Torque from an air actuator has to reach the disc of an 80 mm butterfly valve, normally 40 N m and up to 67 N m if the disc jams, through a stem that also carries 7.5 kN of thrust from the shut disc in water at 16 bar and 110 °C. Heights are from the pipe's axis: the disc has a 12.7 mm bore and a 6 mm cross pin at 21 mm; bearings stand from 45 to 65 mm above and below, over a bore floor at −68 mm; a rubber ring and PTFE bushes seal from 103.2 to 137.2 mm; a 0.9 mm retaining ring for a half-inch shaft bears up against a washer at 138.5 mm; and a sleeve with a 9 mm square hole reaches from 144.6 to 159.6 mm. It should last 10,000 cycles, at 5,000 pieces a year.

The square decides the material. A 12.65 mm round, which fits the disc's bore with 0.05 mm of play, yields at most an 8.9 mm square. At 67 N m its shear is 67,000 / (0.208 × 8.9³) = 457 MPa. Stainless 420 hardened to 35 HRC yields at about 510 MPa in shear; soft 316 would twist.

It is turned from bar, milled and drilled, then hardened and ground, since bearings and seal run on its surface.

- **Length:** from −66 to 158 mm, through the whole lower bearing and 2 mm clear of the bore's floor.
- **Groove:** 11.9 mm at the root, 1 mm wide, from 137.6 mm. Its ring stops the stem when the water pushes it out with 1.6 × π/4 × 12.65² = 201 N.
- **Foot:** a 1 mm chamfer leads it through packing and seat.

The 6 mm pin hole limits life: an estimated 10,000 to 50,000 cycles at full pressure and working torque together, still to be tested.

The model, in OpenSCAD:

```openscad
/* Stem. */

$fn = 96;

PLAY = 0.05;
SLIP = 0.1;
NECK_TOP = 142;
PIN_D = 6;
PIN_Z = 21;
STEM_BORE = 12.7;
STEM_FOOT = -66;
STEM_TOP = NECK_TOP + 16;
STEM_SQUARE = 9;
SQUARE_L = 13.4;
RETAINER_Z = NECK_TOP - 4.8;
STEM_GROOVE = [11.9, RETAINER_Z + 0.4, 1];
eps = 0.01;

// A round piece along Z from [diameter, z] points, less grooves [root, start, width].
module turned(outline, grooves = []) {
    rotate_extrude()
        difference() {
            polygon([
                [0, outline[0][1]],
                for (p = outline) [p[0] / 2, p[1]],
                [0, outline[len(outline) - 1][1]]
            ]);
            for (g = grooves)
                translate([g[0] / 2, g[1]])
                    square([g[0], g[2]]);
        }
}

module flats(across, z, length, count = 2) {
    for (i = [0 : count - 1])
        rotate([0, 0, i * 360 / count])
            translate([across / 2, -15, z])
                cube([10, 30, length + eps]);
}

d = STEM_BORE - PLAY;

difference() {
    turned([[d - 2, STEM_FOOT], [d, STEM_FOOT + 1], [d, STEM_TOP - 1], [d - 2, STEM_TOP]], [STEM_GROOVE]);
    flats(STEM_SQUARE - SLIP, STEM_TOP - SQUARE_L, SQUARE_L, 4);
    translate([0, 0, PIN_Z])
        rotate([0, 90, 0])
            cylinder(d = PIN_D, h = STEM_BORE + 2, center = true);
}
```
